This piece joins a robot's elbow to its wrist and carries four motors. Origin on the elbow axis: x forward, y left, z up, in mm.

- Elbow gearbox: face y −60, spigot 190, 24 M12 on a 150 circle; 9,300 N m peak.
- Elbow motor: face y 97, spigot 180, four M12 on 215.
- Three wrist motors: faces x −235, at z 115, −45 and −205; spigots 130, four M10 on 165. The outer two slide 2.5 each way to tighten belts, which need access from the left.
- Shaft bearing: outside 68, width 23, from x −117 rearward, z −45.
- Wrist: face x 500, z −45; spigot 180, eight M8 on 210, one 12 dowel.
- Two M8 stop buffers: radius 232, y −135, 3° below and 29° above forward.
- Cable clamp underneath: x −185, y −10, z −284, two M6 52 apart, its cable 25° left of forward.
- Earth stud, M6, on the left: x −120, y 84, z −185.
- Two pads on top for the tool's hoses and cables: x −168, z 203 and x 236, z 160; each two M8, 72 apart across.
- Notch for the zeroing pin of the arm below: x −162, y −155, z 59, open to the right.
- Its weight loads the joints below.
- Wet chips.
- 150 yearly.

Weight counts here, and the belts and shafts need a closed room. So it is a hollow sand casting in A356, with 11 mm walls, milled from four sides.

The body is tall and nearly rectangular at the rear, to hold three motors one above another, and runs into a round tube 232 mm across at the wrist. If that tube took the whole 9,300 N m, its section modulus of 403 cm³ would give 23 MPa.

A bulkhead 37 mm thick crosses the body behind the elbow and holds the shaft bearing between a shoulder and a circlip. The outer two motor recesses are bored 135 mm for 130 mm spigots, which gives the 2.5 mm of slide each way. At the end of that slide the motor's 140 mm flange falls 0.5 mm short of the recess's chamfered mouth, and wet chips could get in. A recess without the chamfer would still leave the flange no land to seal on. So once the belt is tight, and before the middle motor goes on, a bead of neutral silicone sealant closes the flange's edge all round. It is cut away and laid anew whenever the belt is tightened again. A window of 52 × 270 mm on the left opens onto the belts. The buffers stand on a cored block cast onto the elbow's collar.

Heavy places at the wrist flange and the window's frame may keep shrink holes of up to 5 cm³, by estimate. First castings must be cut open.

The model, in CadQuery:

```python
"""Forearm."""

import math
import cadquery as cq

UP, DOWN, LEFT, RIGHT, FRONT, BACK = (0, 0, 1), (0, 0, -1), (0, 1, 0), (0, -1, 0), (1, 0, 0), (-1, 0, 0)
ORIGIN = (0, 0, 0)
PITCH = {5: 0.8, 6: 1, 8: 1.25, 10: 1.5, 12: 1.75}
CLEARANCE = {12: 13.5}
STOCK, LEAD_IN, CLAMP_HOLE = 3, 0.5, 10
EASY_PLAY = 0.14
PLAY = 0.04
ROOM = EASY_PLAY - PLAY  # a large milled seat is so much over its nominal size


def facing(origin, axis=UP, x=None):
    """The plane at origin that looks along axis."""
    axis = cq.Vector(axis).normalized()
    x = cq.Vector(x or (LEFT if abs(axis.x) > 0.7 else FRONT))
    return cq.Plane(origin, x - axis * x.dot(axis), axis)


def offset(plane, distance):
    return cq.Plane(plane.origin + plane.zDir * distance, plane.xDir, plane.zDir)


def polar(radius, angle):
    return radius * math.cos(math.radians(angle)), radius * math.sin(math.radians(angle))


def circle_of(d, count, start=0):
    return [polar(d / 2, start + 360 * k / count) for k in range(count)]


def corners_of(width, height, x=0, y=0):
    return [(x + i * width / 2, y + j * height / 2) for i, j in ((1, 1), (-1, 1), (-1, -1), (1, -1))]


def tangent(radius, angle, y, way):
    """A plane that looks along the circle, with (1) or against (-1) the angle."""
    (c, s), (u, v) = polar(1, angle), polar(radius, angle)
    return facing((u, y, v), (-s * way, 0, c * way), LEFT)


class Motor:
    def __init__(self, flange, plate, spigot, circle, m, screw):
        self.flange, self.plate, self.spigot = flange, plate, spigot
        self.circle, self.m, self.screw = circle, m, screw


CENTRE = [(0, 0)]
DROP = 45
ELBOW_BODY, ELBOW_HUB = 240, 190
ELBOW_HUB_CIRCLE, ELBOW_HUB_COUNT, ELBOW_HUB_M = 150, 24, 12
LARGE = Motor(flange=190, plate=16, spigot=180, circle=215, m=12, screw=35)
SMALL = Motor(flange=140, plate=14, spigot=130, circle=165, m=10, screw=30)
MOTOR_SHIFT = 2.5  # each way, in the slots of a small motor's flange, to fit and tighten its belt
BEARING_WIDTH, BEARING_SEAT = 23, 67.96  # NA4909; N7; P6 stays tight in the warm forearm
NARROWER = 0.5  # its outer ring is so much narrower at each side
CIRCLIP_GROOVE, CIRCLIP_SLOT = 71, 2.65  # DIN 472, for a bore of 68
GAUGE_REACH = 21
NOTCH_D = 5

LID = 3
CLAMP_HEIGHT, CLAMP_PITCH, CLAMP_WIDTH = 51, 52, 30  # DIN 3015 block clamp
A3_STOP_R, A3_STOP_Y, A3_STOP_ANGLE, A3_STOP_SPREAD = 232, -135, 13, 16
ARM_BACK, ARM_FRONT, TUBE_R, ARM_WALL = -235, 500, 116, 11
ARM_ROWS = [(-238, -78, 78, -280, 190, 7), (-145, -81, 81, -276, 190, 5), (-52, -86, 86, -260, 184, 3.6),  # x, y, y, z, z, fullness
            (40, -94, 94, -230, 168, 2.8), (133, -103, 103, -198, 143, 2.4), (225, -110, 110, -176, 114, 2.1),
            (318, -114, 114, -165, 89, 2), (410, -116, 116, -161, 75, 2), (503, -116, 116, -161, 71, 2)]
A3_FACE, A3_MOTOR = facing((0, -60, 0), LEFT), facing((0, 97, 0), LEFT, DOWN)
A3_HUB_GRIP, A3_SPOT_FACE, A3_OPENING = 20, 2, 175
A3_HUB_PLANE = offset(A3_FACE, A3_HUB_GRIP)
COLLAR = [(0, -40), (158, -40), (158, -76, 3), (150, -78), (150, -90, 3), (141, -92), (141, -117), (0, -117)]
MOTOR_PITCH, MOTOR_ROOM = 160, {"A4": 2 * MOTOR_SHIFT, "A5": 2 * MOTOR_SHIFT, "A6": ROOM}  # silicone seals the outer flanges' edges
WRIST_MOTORS = {axis: facing((ARM_BACK, 0, -DROP + step * MOTOR_PITCH), BACK) for axis, step in (("A4", 1), ("A5", -1), ("A6", 0))}
BULKHEAD_X, BULKHEAD_HOLE = (-148, -111), 58
BULKHEAD_CLAMPS = circle_of(100, 4, 45)  # vents, through which four tie rods hold the casting upright while its ends are cut
TUBE_BEARING = facing((-117, 0, -DROP), BACK)  # its needles let the forearm grow more than the tubes
TUBE_SHOULDER, TUBE_CLIP = (offset(TUBE_BEARING, z) for z in (NARROWER, BEARING_WIDTH - NARROWER))  # hold its outer ring
BELT_HATCH, BELT_HATCH_SIZE, BELT_WINDOW = facing((-188, 88, -DROP), LEFT), (84, 310), (52, 270)  # for fitting and gauging the motor belts
BELT_HATCH_POINTS = [(x, y) for x in (-34, 34) for y in (-140, 0, 140)]
ARM_PADS = [facing((-168, 0, 203)), facing((236, 0, 160))]
A3_BUFFERS = [tangent(A3_STOP_R, A3_STOP_ANGLE + way * A3_STOP_SPREAD, A3_STOP_Y, way) for way in (-1, 1)]
ARM_CLAMP = facing((-185, -10, -284), DOWN, (*polar(1, 25), 0))
ARM_LUG, ARM_LUG_X = [(-108, -304, 6), (-56, -300, 8), (-56, -228), (-108, -228, 24)], (-96, -60)  # y, z
ARM_LUG_SEAT = facing((ARM_LUG_X[1] + 4, -84, -262), FRONT)
ARM_EARTH = facing((-120, 84, -185), LEFT, DOWN)
A3_NOTCH = facing((polar(172, 160)[0], -176 + GAUGE_REACH, polar(172, 160)[1]), RIGHT, (polar(1, 160)[0], 0, polar(1, 160)[1]))
ARM_NOSE = facing((ARM_FRONT, 0, -DROP), FRONT)
HOUSING_PILOT = 180
HOUSING_POINTS = [polar(105, a + b) for a in (90, 270) for b in (-22.5, -7.5, 7.5, 22.5)]


def outline(corners):
    """A sketch through corners (x, y) or (x, y, radius)."""
    wire = cq.Wire.makePolygon([cq.Vector(corner[0], corner[1], 0) for corner in corners], close=True)
    sketch = cq.Sketch().face(wire)
    for x, y, *radius in corners:
        if radius:
            sketch = sketch.reset().vertices(cq.selectors.NearestToPointSelector((x, y, 0))).fillet(radius[0]).reset()
    return sketch


def rounded(width, height, radius, x=0, y=0):
    return [(u, v, radius) for u, v in corners_of(width, height, x, y)]


def prism(corners, z0, z1, plane):
    return cq.Workplane(offset(plane, z0)).placeSketch(outline(corners)).extrude(z1 - z0)


def turn(profile, plane=cq.Plane.XY(), start=0, arc=360):
    """A profile of (radius, height), revolved about the plane's normal."""
    c, s = polar(1, start)
    x = plane.xDir * c + plane.yDir * s
    section = cq.Plane(plane.origin, x, x.cross(plane.zDir))
    return cq.Workplane(section).placeSketch(outline(profile)).revolve(arc, (0, 0, 0), (0, 1, 0))


def band(r0, r1, z0, z1):
    return [(r0, z0), (r1, z0), (r1, z1), (r0, z1)]


def discs(d, z0, z1, plane, points=CENTRE):
    return cq.Workplane(offset(plane, z0)).pushPoints(points).circle(d / 2).extrude(z1 - z0)


def oval(x, y0, y1, z0, z1, fullness):
    """A section across x: fullness 2 is an ellipse, 8 nearly square."""
    reach = [(abs(c) ** fullness + abs(s) ** fullness) ** (-1 / fullness) for c, s in circle_of(2, 32, -90)]
    points = [(x, (y0 + y1 + (y1 - y0) * r * c) / 2, (z0 + z1 + (z1 - z0) * r * s) / 2) for r, (c, s) in zip(reach, circle_of(2, 32, -90))]
    edge = cq.Edge.makeSpline([cq.Vector(*p) for p in points], periodic=True, parameters=list(range(33)))
    return cq.Wire.assembleEdges([edge])


def flat(plane, width, height):
    return prism(corners_of(width + 1, height + 1), 0, 4 * STOCK, plane).vals()


def seat(plane, d, height=STOCK, fit=False):
    r = d / 2
    mouth = [(r, height - LEAD_IN), (r + LEAD_IN, height)] if fit else [(r, height)]
    return turn([(0, 0), (r, 0), *mouth, (0, height)], plane).vals()


def tapped(plane, points, m, depth):
    """Threaded holes, drilled deeper to the shoulder of the point."""
    core, deep = round(m - PITCH[m] + 0.01, 1) / 2, depth + 2.5 * PITCH[m]
    point = core * math.tan(math.radians(20))
    tool = turn([(0, -deep - point), (core, -deep), (core, -depth), (m / 2, -depth), (m / 2, 0), (0, 0)]).val()
    return [tool.moved(cq.Location(plane) * cq.Location((x, y, 0))) for x, y in points]


def screwed(plane, points, m, length, grip):
    """Threads for socket screws that clamp a thickness of grip."""
    return tapped(plane, points, m, math.ceil(length - grip + 2 * PITCH[m]))


def motor_points(size):
    return circle_of(size.circle, 4, 45)


def motor_threads(size, plane):
    return screwed(plane, motor_points(size), size.m, size.screw, size.plate)


def dowel(plane, x, y, d, depth):
    point = (d - 0.15) / 2 * math.tan(math.radians(20))
    tool = turn([(0, -depth - 1 - point), (d / 2, -depth - 1), (d / 2, 0), (0, 0)]).val()
    return [tool.moved(cq.Location(plane) * cq.Location((x, y, 0)))]


def notch(plane, d=2, depth=2):
    r = d / 2
    point = r * math.tan(math.radians(20))
    return turn([(0, -depth - 1 - point), (r, -depth - 1), (r, r - NOTCH_D / 2), (NOTCH_D / 2, 0), (0, 0)], plane).vals()


def cast_forearm():
    wall, elbow, tube = ARM_WALL, facing(ORIGIN, LEFT), facing((0, 0, -DROP), FRONT)
    c, s = polar(1, A3_STOP_ANGLE)
    stop = facing(ORIGIN, RIGHT, (c, 0, s))

    room = cq.Workplane(obj=cq.Solid.makeLoft(
        [oval(x, y0 + wall, y1 - wall, z0 + wall, z1 - wall, n) for x, y0, y1, z0, z1, n in ARM_ROWS]))
    room = room.intersect(prism(corners_of(400, 700), ARM_BACK + 14, ARM_FRONT - 28, tube))
    for motor in WRIST_MOTORS.values():
        room = room.cut(discs(28, -28, 0, motor, motor_points(SMALL)))
    room = (
        room
        .cut(prism(corners_of(200, 110), *BULKHEAD_X, tube))
        .cut(prism(rounded(CLAMP_WIDTH, 72, 6), -22, 0, ARM_CLAMP))
        .cut(discs(280, -130, A3_HUB_PLANE.origin.y + A3_SPOT_FACE, elbow))
        .cut(prism(rounded(LARGE.flange + 4, LARGE.flange + 4, 14), -32, 10, A3_MOTOR))
    )

    arm = (
        cq.Workplane(obj=cq.Solid.makeLoft([oval(*row) for row in ARM_ROWS]))
        .union(turn(COLLAR, elbow))
        .union(prism(rounded(LARGE.flange + 8, LARGE.flange + 8, 14), -45, STOCK, A3_MOTOR))
    )
    for motor in WRIST_MOTORS.values():
        arm = arm.union(discs(24, -30, STOCK, motor, motor_points(SMALL)))

    # The stop block, cored from its hidden side
    near, far = polar(A3_STOP_R - 26, A3_STOP_SPREAD), polar(A3_STOP_R + 26, A3_STOP_SPREAD)
    half = [(149, 92), (165, 92), (172, 58), near, far, (far[0] + 4, 52), (286, 52)]
    arm = (
        arm
        .union(prism(half + [(x, -y) for x, y in reversed(half)], 85, 155, stop))
        .union(prism([(135, -50), (245, -50), (279, -39), (279, 39), (245, 50), (135, 50)], 20, 116, stop))
        .cut(prism(rounded(92, 56, 10, 222), 30, 140, stop))
    )

    # Pads for equipment, and the lug and the hook for a dress pack
    arm = (
        arm
        .union(prism(ARM_LUG, *ARM_LUG_X, facing(ORIGIN, FRONT)))
        .union(prism(rounded(44, 62, 21), -6, 0, ARM_LUG_SEAT))
        .union(prism(rounded(56, 112, 6), -38, 0, ARM_PADS[0]))
        .union(prism(rounded(44, 104, 21), -90, 0, ARM_PADS[1]))
        .union(prism(rounded(CLAMP_WIDTH, 72, 6), -22, 0, ARM_CLAMP))
        .union(turn(band(62, 80, -22, 22), facing((40, 22, -290), FRONT), start=70, arc=110))
        .union(turn([(0, -84), (16, -84), (11, 0), (0, 0)], A3_NOTCH))  # carries the zeroing notch
        .union(discs(20, -14, 0, ARM_EARTH))
        .union(turn([(0, -6), (9, -6), (9, 9, 4), (0, 9)], facing((310, 50, 65), (0, 1, 2))))
        .union(prism(rounded(*BELT_HATCH_SIZE, 12), -18, STOCK, BELT_HATCH))
        .cut(room)
        .cut(prism(rounded(*BELT_WINDOW, 16), -24, STOCK, BELT_HATCH))
        .cut(discs(ELBOW_BODY + 8, -130, A3_FACE.origin.y - 6, elbow))
        .cut(discs(60, -70, 0, elbow))
        .cut(discs(A3_OPENING, -50, STOCK, A3_MOTOR))
    )
    for motor in WRIST_MOTORS.values():
        arm = arm.cut(discs(120, -20, STOCK, motor))
    return (
        arm
        .cut(discs(BULKHEAD_HOLE, *BULKHEAD_X, tube))
        .cut(discs(CLAMP_HOLE, *BULKHEAD_X, tube, BULKHEAD_CLAMPS))
        .cut(discs(168, ARM_FRONT - 30, ARM_FRONT + STOCK, tube))
    )


ARM_CUTS = [
    *seat(offset(A3_HUB_PLANE, -LID), 172, LID + A3_SPOT_FACE),
    *seat(facing(A3_FACE.origin, RIGHT), ELBOW_HUB + ROOM, 6, True),
    *flat(A3_MOTOR, LARGE.flange + 10, LARGE.flange + 10),
    *seat(offset(A3_MOTOR, -5), LARGE.spigot + ROOM, 5, True),
    *discs(CLEARANCE[ELBOW_HUB_M], -A3_HUB_GRIP, 0, A3_HUB_PLANE, circle_of(ELBOW_HUB_CIRCLE, ELBOW_HUB_COUNT)).vals(),
    *motor_threads(LARGE, A3_MOTOR),
    *flat(BELT_HATCH, *BELT_HATCH_SIZE),
    *screwed(BELT_HATCH, BELT_HATCH_POINTS, 5, 12, LID),
    *flat(WRIST_MOTORS["A6"], 160, 474),
    *seat(TUBE_SHOULDER, BEARING_SEAT, TUBE_SHOULDER.origin.x - BULKHEAD_X[0], True),
    *discs(CIRCLIP_GROOVE, 0, CIRCLIP_SLOT, TUBE_CLIP).vals(),
    *seat(ARM_NOSE, 2 * TUBE_R + 12),
    *seat(offset(ARM_NOSE, -7), HOUSING_PILOT, 7, True),
    *screwed(ARM_NOSE, HOUSING_POINTS, 8, 100, 84),
    *dowel(ARM_NOSE, 103, 0, 12, 12),  # the pilot centres; one pin clocks, and takes the wrist's twist
]
for axis, motor in WRIST_MOTORS.items():
    ARM_CUTS += seat(offset(motor, -5), SMALL.spigot + MOTOR_ROOM[axis], 5, True)
    ARM_CUTS += motor_threads(SMALL, motor)

ARM_JIG = [
    *screwed(ARM_CLAMP, [(0, -CLAMP_PITCH / 2), (0, CLAMP_PITCH / 2)], 6, 60, CLAMP_HEIGHT),
    *notch(A3_NOTCH),
    *discs(6, -20, 0, ARM_EARTH).vals(),
]
for buffer in A3_BUFFERS:
    ARM_JIG += tapped(buffer, CENTRE, 8, 15)
for pad in ARM_PADS:
    ARM_JIG += tapped(pad, [(0, -36), (0, 36)], 8, 14)  # for the holders of the cell's dress pack

result = cq.Workplane(obj=cast_forearm().val().cut(*ARM_CUTS, *ARM_JIG).clean())
```
